- Deck of a desktop pick-and-place machine; it locates all axes and closes the base. 300 a year. The machine may weigh 85 kg; the rest takes at least 53.
- Datum: top face, middle of front edge; x right, y back.
- Base rim 680 x 685: M4 at x −330 (y 10, 225, 442, 672), 330 (10, 672), ±111 (10, 675).
- Gantry beams, along y up to 230 N from the drive, and 550 N on each beam when the bridge runs into its end buffers: 4 mm pins at x ±312, y 17 and 672; M5 from below at x ±301, y 30, 46, 610, 655.
- Clamp bars: 4 mm pins at x −51 and 59, y 89 and 380.
- Lane blocks, y 77 to 527: keys 9.9 wide, 1.5 high, at x −183 and 191. Empty tape leaves them at x −164 and 172, 15.5 up, heading inward and 40° down.
- Upward cameras: x/y 203/44.5, −195.5/53.75, −168.5/53.75.
- Motor mounts: x ±383, y 594.5 below; x −379, y 650 above.
- Light housings over the cameras: M3 at x 174.5 and 231.5, y 17 and 72; x −224.5 and −139.5, y 35.75 and 71.75.
- Chip tray: M4 from below at x −100 and 90, y 54. Support strips for the boards: M3 at x −68 and 76, y 200, 272, 411, 483. Posts of the clamp's rods: M3 at y 612, 12 to each side of x −93, −43, 51 and 101.
- Drag chain shelf: M4 at x 383, y 623 and 651. Earth lug: M4 from below at x −225, y 640.

Everything that must keep its place to within tenths stands on this plate, so I make it one flat piece of 10 mm 6061, bought milled to thickness and routed. Steel of that thickness is ruled out by weight: 456,000 mm² x 10 mm is 12 kg in aluminium but 36 kg in steel, and 53 + 36 exceeds 85 kg.

The underside is cut first. Then the eight pin holes and both key grooves are cut from above in one holding, so beams, clamp bars and lanes are true to each other. The pin holes are 3.98 mm, tight on the pins. The grooves are 2 mm deep, so the 1.5 mm keys never touch bottom and the blocks sit on the top face.

Tape coming down at 40° crosses the top face about 18 mm inward of where it leaves the lane, and the underside 12 mm further on. Slots 26 mm wide, at x −152 to −126 and 134 to 160, take in both points.

Only two ears behind y 590 reach out to x ±415 for the motors. Full width all along would add 2.4 kg.

The part in CadQuery (millimetres):

```python
"""Deck."""

import cadquery as cq

SIDES = (-1, 1)
PITCH = {3: 0.5, 4: 0.7}
CLEARANCE = {4: 4.5, 5: 5.5}
COUNTERBORE = {4: 8, 5: 10}
DOWEL_L = 12
DOWEL_TIGHT = 3.98
BASE_X = 340
BASE_L = 685
DECK_T = 10
SEAT_Z = -4.5  # of every sunk screw head
EAR_X, EAR_Y = 415, 590
WORK_X = 4  # middle line of the tape banks and the board clamp
NOZZLE_X = 13.5  # of each nozzle from the middle of the head, and of each twin camera from the middle of its housing
SLOT_X0, SLOT_X1, SLOT_Y0, SLOT_Y1 = 130, 156, 74, 530  # past both ends of the tape banks
DECK_SCREWS = [(x, y) for x, ys in ((-330, (10, 225, 442, 672)), (330, (10, 672)), (-111, (10, 675)), (111, (10, 675))) for y in ys]
LUG_T, LOCK_WASHER_T = 0.8, 0.5
DECK_EARTH_SCREW = (-225, 640)
STATION_Y0 = 31
STATION_Y1 = 76.5
RING_AT = (203, 44.5)
RING_SCREWS = [(RING_AT[0] + a * 28.5, RING_AT[1] + b * 27.5) for a in SIDES for b in SIDES]
TWIN_AT = (-182, (STATION_Y0 + STATION_Y1) / 2)
TWIN_SCREWS = [(TWIN_AT[0] + a * 42.5, TWIN_AT[1] + b * 18) for a in SIDES for b in SIDES]
CAMERA_PLATE_T, RING_LEAD_Y, TWIN_LEAD_Y = 5, 19, 12.5
CAMERA_SCREWS = [(x + s * 34, y) for x, y in (RING_AT, TWIN_AT) for s in SIDES]
TRAY_SCREWS = [(x, 54) for x in (-100, 90)]
BANK_X = 167
BANK_Y = 77
TENON_X, TENON_W, TENON_H = 20, 10, 1.5  # lines the blocks up in a groove of the deck
GROOVE_DEPTH = TENON_H + 0.5
LANE_PITCH = {8: 15, 12: 20, 16: 25}
TRACK_OFFSET = 1.7
BLOCKS = {-1: [(8, 5)] * 6, 1: [(8, 8)] + [(12, 3)] * 3 + [(16, 3)] * 2}  # tape width, lanes; front to back
BANK_END = BANK_Y + sum(count * LANE_PITCH[tape] for tape, count in BLOCKS[1])
ROD_X = (-97, -47, 47, 97)
ROD_Y1 = 618
FRONT_BAR_Y = 79
MID_BAR_Y = 370
BAR_SCREWS = [(WORK_X + x, y + 10) for y, places in ((FRONT_BAR_Y, (-110, 0, 110)), (MID_BAR_Y, (-72, 72))) for x in places]  # front bar, middle bar
BAR_DOWELS = [(WORK_X + s * 55, y + 10) for y in (FRONT_BAR_Y, MID_BAR_Y) for s in SIDES]
ROD_POST_W = 12
ROD_POST_SCREWS = [(WORK_X + x + s * 12, ROD_Y1 - ROD_POST_W / 2) for x in ROD_X for s in SIDES]
STRIP_X = 72
STRIP_Y = (190, 401)
STRIP_SCREWS = [(WORK_X + s * STRIP_X, y0 + y) for s in SIDES for y0 in STRIP_Y for y in (10, 82)]
Y_RAIL_X = 304
BEAM_SCREWS = [(s * (Y_RAIL_X - 3), y) for s in SIDES for y in (30, 46, 610, 655)]
BEAM_DOWELS = [(s * (Y_RAIL_X + 8), y) for s in SIDES for y in (17, 672)]
Y_SHAFT_Y = 650
Y_MOTOR_X, Y_MOUNT_T = -383, 8
Y_MOUNT_SCREWS = [(Y_MOTOR_X + Y_MOUNT_T / 2, Y_SHAFT_Y + s * 12) for s in SIDES]
SHELF_X1 = 369
SHELF_Y1 = 660
SHELF_POST_Y = 614
SHELF_SCREWS = [(SHELF_X1 + 14, y) for y in (SHELF_POST_Y + 9, SHELF_Y1 - 9)]
TAKEUP_X = 399
TAKEUP_MOTOR_X = -16
TAKEUP_MOUNT_T = 8
TAKEUP_MOUNT_SCREWS = [(side * (TAKEUP_X + TAKEUP_MOTOR_X + s * 20), EAR_Y + TAKEUP_MOUNT_T / 2 + 0.5) for side in SIDES for s in SIDES]


def track_y(tape, lane):
    """The middle of a lane's tape track in its block."""
    return (lane + 0.5) * LANE_PITCH[tape] + TRACK_OFFSET


def block_screws():
    """Two screws for each lane block; the blocks of the left bank are turned half round."""
    points = []
    for s in SIDES:
        y = BANK_Y
        for tape, count in BLOCKS[s]:
            length = count * LANE_PITCH[tape]
            origin = y if s > 0 else y + length
            points += [(WORK_X + s * (BANK_X + 40), origin + s * track_y(tape, lane)) for lane in (0, count - 1)]
            y += length
    return points


def oblongs(x, width, y0, y1, depth):
    """A pair of round-cornered cutters, x to each side of the middle line."""
    return (
        cq.Workplane("XY")
        .pushPoints([(WORK_X + s * x, (y0 + y1) / 2) for s in SIDES])
        .rect(width, y1 - y0)
        .extrude(-depth)
        .edges("|Z")
        .fillet(4.5)
    )


def make_deck():
    half = [(BASE_X, 0), (BASE_X, EAR_Y), (EAR_X, EAR_Y), (EAR_X, BASE_L)]
    deck = (
        cq.Workplane("XY")
        .polyline(half + [(-x, y) for x, y in half[::-1]])
        .close()
        .extrude(-DECK_T)
    )
    deck = deck.edges("|Z").edges("not(<X or >X or <Y)").fillet(6.5)
    deck = deck.edges("|Z").edges("<X or >X").fillet(3)
    deck = deck.edges("|Z").edges("<Y").fillet(2)

    deck = deck.cut(oblongs((SLOT_X0 + SLOT_X1) / 2, SLOT_X1 - SLOT_X0, SLOT_Y0, SLOT_Y1, DECK_T))
    deck = deck.cut(oblongs(BANK_X + TENON_X, TENON_W, BANK_Y + 1, BANK_END - 1, GROOVE_DEPTH))

    # Holes from the top
    leads = [(RING_AT[0], RING_AT[1] + RING_LEAD_Y), (TWIN_AT[0], TWIN_AT[1] + TWIN_LEAD_Y)]
    deck = (
        deck.pushPoints(DECK_SCREWS + TAKEUP_MOUNT_SCREWS)
        .cboreHole(CLEARANCE[4], COUNTERBORE[4], -SEAT_Z)
        .pushPoints([RING_AT])
        .hole(30)
        .pushPoints([(TWIN_AT[0] + s * NOZZLE_X, TWIN_AT[1]) for s in SIDES])
        .hole(20)
        .pushPoints(leads + Y_MOUNT_SCREWS + TRAY_SCREWS)
        .hole(CLEARANCE[4])
        .pushPoints(BEAM_SCREWS)
        .hole(CLEARANCE[5])
        .pushPoints(BEAM_DOWELS + BAR_DOWELS)
        .hole(DOWEL_TIGHT, DOWEL_L / 2 + 1.5)
        .pushPoints(SHELF_SCREWS + BAR_SCREWS)
        .hole(4)
        .pushPoints(RING_SCREWS + TWIN_SCREWS + ROD_POST_SCREWS + STRIP_SCREWS + block_screws())
        .hole(3)
    )

    # Counterbores and blind tapped holes from the underside
    return (
        deck.copyWorkplane(cq.Workplane("XY", origin=(0, 0, -DECK_T)))
        .pushPoints(BEAM_SCREWS)
        .circle(COUNTERBORE[5] / 2)
        .cutBlind(DECK_T + SEAT_Z)
        .pushPoints([DECK_EARTH_SCREW])
        .circle(4 / 2)
        .cutBlind(6 + 3 * PITCH[4] - LOCK_WASHER_T - LUG_T)
        .pushPoints(CAMERA_SCREWS)
        .circle(3 / 2)
        .cutBlind(10 + 3 * PITCH[3] - CAMERA_PLATE_T)
    )


result = make_deck()
```
